When our truck backs under a dolly, the dolly's frame pushes a thin hinged flap, and the flap works a switch. The flap needs a firm stop behind it, so that hinge and switch never take the knock. Two stops per truck, one toward each end of the flap; 600 a year.

Measure from the face of the upright heel plate, at the height of the hinge pin. The pin's axis is 4 mm out from that face. The flap hangs from it and is 160 mm wide. Its back face lies 2.21 mm behind the pin's axis, and its lower edge is about 70 mm below the pin. It must come to rest 13° out from the vertical. The dolly pushes near the flap's lower edge.

The switch takes the middle 40 mm of the width. At worst the truck's full push of 1.5 kN lands on one stop.

The stop is a solid wedge between heel plate and flap. Its working face has to lean at the flap's final 13°, so that the flap lies flat on it.

I cut the profile from 12.7 mm S235 plate by laser and weld it on edge. The cut gives the slope directly, so no machining or bending is needed.

The wedge stands from 56 to 72 mm below the pin, where the dolly pushes near the flap's lower edge. Its face follows from the hinge: 4 + 56 × tan 13° − 2.21 / cos 13° = 14.7 mm out at the top, and 18.4 mm at the bottom.

Strength is no issue. The flap covers about 14 mm of the face's height, and even 1.5 kN over 12.7 × 14 mm is about 8 MPa. The thickness gives the flap a broad rest and the weld enough length, and it leaves the switch's room free.

The model, in build123d:

```python
"""Flap stop. It takes the dolly's knock off flap, hinge and switch; built about the hinge's height on the heel plate's face."""

from math import cos, radians, tan
from build123d import *

THIN = 1.21
HALF_INCH = 12.7
FLAP_TILT = 20
FLAP_SWING = 7
KNUCKLE_R = 4

tilt, back = radians(FLAP_TILT - FLAP_SWING), 1 + THIN
with BuildPart() as stop:
    with BuildSketch():
        face = [(KNUCKLE_R + drop * tan(tilt) - back / cos(tilt), -drop) for drop in (72, 56)]
        Polygon((0, face[1][1]), (0, face[0][1]), *face, align=None)
    extrude(amount=HALF_INCH)

result = stop.part
```
